- Purpose: a pair of these carries the sliding foot box of a massage chair's leg unit.
- Datum: the underside of the leg frame's cross tube, 30 mm wide, to which the part's upper end is fixed.
- The foot box runs on plastic bushes of 20.2 mm bore. One slider with its two bushes is 164 mm long. Drawn in, it touches the cross tube; from there it travels 180 mm.
- At full travel the part must stop the slider. A 4 x 28 mm spring pin is available.
- Worst load: legs level, foot box extended, 220 N on the pair at 485 mm from the datum.
- Quantity: 3,000 a year, for dry rooms.

The bushes set the outside at 20 mm, so the wall is what remains to choose. Each guide carries half the load: 110 N x 485 mm = 53 N m at its fixed end. A tube with a 2 mm wall has a section modulus of 464 mm³ and sees 115 N/mm², about half of S235's yield strength. A solid bar would be stronger, but adds weight that the leg drive must lift.

The length follows from the travel. Slider and stroke take 164 + 180 = 344 mm, so the stop pin's centre lies at 346 mm and its flank meets the bush exactly at full stroke. Another 8 mm beyond the pin's centre brings the tube to 354 mm. The 28 mm pin stands out 4 mm on each side, enough to catch the bush.

Precision tube is round and smooth enough for the bushes without machining. It is only sawn to length and drilled across for the pin, then welded to the cross tube.

The model, in CadQuery:

```python
"""Leg guide, drawn upside down: its upper end, at the cross tube, lies on z = 0, and z runs down the leg."""

import cadquery as cq


def cross_hole(z, d=4):
    return cq.Workplane("YZ", origin=(-40, 0, z)).circle(d / 2).extrude(80)


def round_tube(d, wall, length):
    return cq.Workplane("XY").circle(d / 2).circle(d / 2 - wall).extrude(length)


BUSH_FLANGE = 2
EXTENSION = 180
LEG_GUIDE_D = 20
SLEEVE_LENGTH = 160
LEG_STOP = 2 * BUSH_FLANGE + SLEEVE_LENGTH + EXTENSION + 2


def make_leg_guide():
    return round_tube(LEG_GUIDE_D, 2, LEG_STOP + 8).cut(cross_hole(LEG_STOP))


result = make_leg_guide()
```
